Needed: the outer arm of a cargo drone, 400 a year, between a folding joint and a pod with two rotors.

Distances are from the joint end, in mm.
- Pod: its collar grips the last 56, up to 443. The bore is an octagon 50.2 over flats with 10 bevels, and must keep the pod from turning. An M5 bolt crosses from side to side at 407.
- Joint: a spigot, made to suit the bore, is bonded 58 deep and has a 34 mm cable hole. Cheeks lie flat on top and underneath, 50 apart. Each has an M5 screw at 46 and an 8 mm dowel at 34, set 8 to one side; the spigot, not this part, locates the dowels.
- Inside, power leads lie in a coil 43 across.
- Load: 590 N upward at 479.
- Rain; low mass matters.

The coil of leads and the collar leave only a thin shell between them: 43 mm inside, 50 mm outside. I take a 2.5 mm wall, which leaves 45 mm between the inner flats.

An octagon gives the cheeks flat seats and locks the pod against turning, which a round tube would leave to friction and to one bolt with play in its holes. A tube that is only extruded can come out some 0.3 mm over size and jam in the collar's 50.2 mm bore. So it is extruded and then drawn, in 6061-T6, to 50 mm within 0.15 mm over the flats. After that it needs only sawing to 443 mm and drilling in a jig.

The weakest section is at the dowel holes, 445 mm from the load. There 590 N × 445 mm = 263 N m acts on about 4,590 mm³, or 57 MPa, even without help from the spigot. The yield strength is near 276 MPa.

The dowel holes are 8.5 mm wide, so the dowels pass freely and bear in the spigot. The screw and bolt holes are 5.5 mm.

The model, in CadQuery:

```python
"""Arm tube. Its x runs outward along the arm, and its joint end lies at x = 36: take 36 off x for the brief's distances."""

import math
import cadquery as cq

FOLD_AT = 515
ARM_TUBE = (50, 10, 7, 2.5)
DOWEL_D = 8
ARM_BARREL = 36
CHEEK_SCREWS = (18, 82)
CHEEK_DOWELS = [(10, 8), (70, 8)]
WALL_OUT = 36
COLLAR_BOLT_X = -72
CLEAR = {2: 2.4, 2.5: 2.9, 3: 3.4, 4: 4.5, 5: 5.5, 6: 6.6}


def octagon(width, height, bevel, radius, grow=0):
    x, y, b = width / 2 + grow, height / 2 + grow, bevel + grow * (2 - math.sqrt(2))
    points = [(x, y - b), (x - b, y), (b - x, y), (-x, y - b), (-x, b - y), (b - x, -y), (x - b, -y), (x, b - y)]
    return cq.Sketch().polygon([*points, points[0]]).vertices().fillet(radius + grow)


def tube_section(tube, grow=0):
    return octagon(tube[0], tube[0], tube[1], tube[2], grow)


ARM_HALF = ARM_TUBE[0] / 2
ARM_END = FOLD_AT - WALL_OUT


def tube(size, start, end):
    plane = cq.Workplane("YZ", origin=(start, 0, 0))
    outer = plane.placeSketch(tube_section(size)).extrude(end - start)
    inner = plane.placeSketch(tube_section(size, -size[3])).extrude(end - start)
    return outer.cut(inner)


def cross_hole(plane, x, y, d):
    return cq.Workplane(plane).center(x, y).circle(d / 2).extrude(ARM_HALF + 1, both=True)


def make_arm_tube():
    return (
        tube(ARM_TUBE, ARM_BARREL, ARM_END)
        .cut(cross_hole("XY", CHEEK_SCREWS[1], 0, CLEAR[5]))
        .cut(cross_hole("XZ", FOLD_AT + COLLAR_BOLT_X, 0, CLEAR[5]))
        .cut(cross_hole("XY", *CHEEK_DOWELS[1], DOWEL_D + 0.5))
    )


result = make_arm_tube()
```
